A glass code disc has to turn with a motor's steel shaft at up to 3000 rpm, centred to 0.005 mm. This part joins the two. Distances are from the shoulder where the shaft's end taper starts, outward.

- Taper: 1:5, 11 mm diameter at 0, ends at 8. M4 thread in the end.
- Disc: 34 mm outside, 16 bore, 1 thick, glued on; its outer face is at 16.0. It is shifted true before the glue sets.
- Clamp screw: M4 x 12, hexagon head 8 across flats and 4.2 high, on a spring washer 1.2 thick. A magnet in the head is read by a sensor on the axis; the head's top belongs at 16.2.
- A fixed plate from 0.5 to 2.5 has a 21 mm hole that the part passes through.
- About 100 °C.
- 20,000 a year.

Everything here is round, so the hub is turned from bar. Aluminium is light and leaves the magnet's field alone; a steel cup round the magnet would draw the field away from the sensor.

The tapered bore seats without play. Its mouth stands 0.5 mm off the shoulder and its floor 0.5 mm off the shaft's end, so only the taper touches. At 100 °C the aluminium grows 0.009 mm more than the steel across the taper. That lets the hub creep 0.045 mm lengthwise, which the spring washer has to take up.

The disc rests on a flange 24 mm across and 2 mm thick. Its seat is 0.06 mm smaller than the bore, room to shift the disc true and for the glue.

The screw's head sits in a pocket 13 mm wide and 5.2 mm deep, wide enough for a socket spanner. The pocket's floor at 10.8 mm puts the head's top at 16.2.

The part in OpenSCAD (millimetres):

```openscad
// Encoder hub. Seats on the shaft's taper; its mouth is at z = 0, 0.5 off the shoulder, and outward is -z.
//
// Only TAIL_Z (the shoulder) and HUB_Z (the mouth) are measured from the motor's mounting face.

$fn = 96;

BOND_PLAY = 0.06;  // glue line of a round seat
TAIL_D = 11;  // at its root
TAIL_TAPER = 5;  // 1:5, which centres the encoder's hub without play
TAIL_Z = -107.8;
HUB_D = 16;
HUB_Z = TAIL_Z - 0.5;  // clear of the shoulder, so that it seats on the taper
HUB_L = 15.5;  // puts the disc's outer face 16.0 from the shoulder
HUB_SOCKET = [13, 5.2];  // room for the screw's head and a socket spanner
HUB_BORE_L = 8;
HUB_FLANGE = [24, 2];
DISC = [34, 1];
CLEAR_M4 = 4.5;

function tail_radius(z) = (TAIL_D - (TAIL_Z - z) / TAIL_TAPER) / 2;

DISC_SEAT = DISC[1] - HUB_L;
SCREW_SEAT = HUB_SOCKET[1] - HUB_L;
HUB_SEAT_R = (HUB_D - BOND_PLAY) / 2;

// Each side is a run of (radius, z); together they go once around the half section.
HUB_SHAFT_SIDE = [
    [HUB_D / 2 - 0.3, 0],
    [HUB_D / 2, -0.3],
    [HUB_D / 2, DISC_SEAT + HUB_FLANGE[1]],
    [HUB_FLANGE[0] / 2, DISC_SEAT + HUB_FLANGE[1]],
];
HUB_DISC_SIDE = [
    [HUB_FLANGE[0] / 2, DISC_SEAT],
    [HUB_SEAT_R, DISC_SEAT],
    [HUB_SEAT_R, 0.3 - HUB_L],
    [HUB_SEAT_R - 0.3, -HUB_L],
];
HUB_POCKET = [
    [HUB_SOCKET[0] / 2 + 0.3, -HUB_L],
    [HUB_SOCKET[0] / 2, 0.3 - HUB_L],
    [HUB_SOCKET[0] / 2, SCREW_SEAT],
    [CLEAR_M4 / 2, SCREW_SEAT],
];
HUB_BORE = [
    [CLEAR_M4 / 2, -HUB_BORE_L],
    [tail_radius(HUB_Z - HUB_BORE_L), -HUB_BORE_L],
    [tail_radius(HUB_Z - 0.3), -0.3],
    [tail_radius(HUB_Z) + 0.3, 0],
];

module hub() {
    rotate_extrude()
        polygon(concat(HUB_SHAFT_SIDE, HUB_DISC_SIDE, HUB_POCKET, HUB_BORE));
}

hub();
```
